At the top of a drone's mast sits a satellite receiver in a round plastic dish. This part closes the dish from above. Heights are from the seam between the two.

- The dish is 61 mm across. Its rim is 1.6 mm wide, and inside it a 57.8 mm bore goes 1.2 mm down.
- The receiver is a 48 mm disc that reaches 0.2 mm above the seam. On it stands a 25 mm square antenna up to 4.2 mm.
- Satellite signals must pass from the whole sky.
- Permanent joint; no service inside.
- Sun, dust and spray outdoors; occasional knocks when the mast is folded.
- Outside flush with the dish.
- 300 a year.

Signals have to pass, which excludes metal, and years of sun favour ASA. The dome is injection-moulded, since it is a simple round shell without undercuts that needs only a plain two-part tool.

The roof is 1.6 mm thick. Its inside stands 6.7 mm above the seam, 2.5 mm over the middle of the antenna and still 1.1 mm over its corners, and the outside rises to 8.3 mm. From there it slopes gently to the rim, so water runs off.

A lip 1 mm wide reaches 0.9 mm into the dish. It has 0.2 mm of play all round and stops 0.3 mm short of the step, so the rims meet first and the bond line closes. The outer wall is widest 0.8 mm above the seam and narrows both ways from there, so it leaves either half of the tool.

CAD program (build123d, mm):

```python
"""Puck dome."""

from math import radians, sin, tan
from build123d import *

PUCK_D = 61


def outline(*corners):
    """A polygon; a third number rounds that corner."""
    if sum(a[0] * b[1] - a[1] * b[0] for a, b in zip(corners, corners[1:] + corners[:1])) < 0:
        corners = corners[::-1]
    points, turns, edges = [Vector(c[:2]) for c in corners], [], []
    for corner, before, at, after in zip(corners, points[-1:] + points, points, points[1:] + points[:1]):
        back, ahead, radius = (before - at).normalized(), (after - at).normalized(), sum(corner[2:])
        half = radians(back.get_angle(ahead)) / 2
        turns.append([at + back * radius / tan(half), at + (back + ahead).normalized() * (radius / sin(half) - radius), at + ahead * radius / tan(half)] if radius else [at])
    for turn, following, at, after in zip(turns, turns[1:] + turns[:1], points, points[1:] + points[:1]):
        assert (following[0] - turn[-1]).dot(after - at) > 0, f"the radius at {at} is too large"
        edges += [Edge.make_three_point_arc(*turn)] if len(turn) == 3 else []
        edges.append(Edge.make_line(turn[-1], following[0]))
    return Face(Wire(edges))


def spun(rows, mode=Mode.ADD):
    return revolve(Plane.XZ * outline(*rows), Axis.Z, mode=mode)


def turned(rows):
    with BuildPart() as piece:
        spun(rows)
    return piece.part


edge = PUCK_D / 2

result = turned([(edge - 1.8, 0), (edge - 0.02, 0), (edge, 0.8), (edge - 0.1, 3.5, 2.3), (14, 8.3, 60), (0, 8.3), (0, 6.7), (13.8, 6.7, 58), (edge - 2.9, 2.5), (edge - 2.8, -0.9), (edge - 1.8, -0.9)])
```
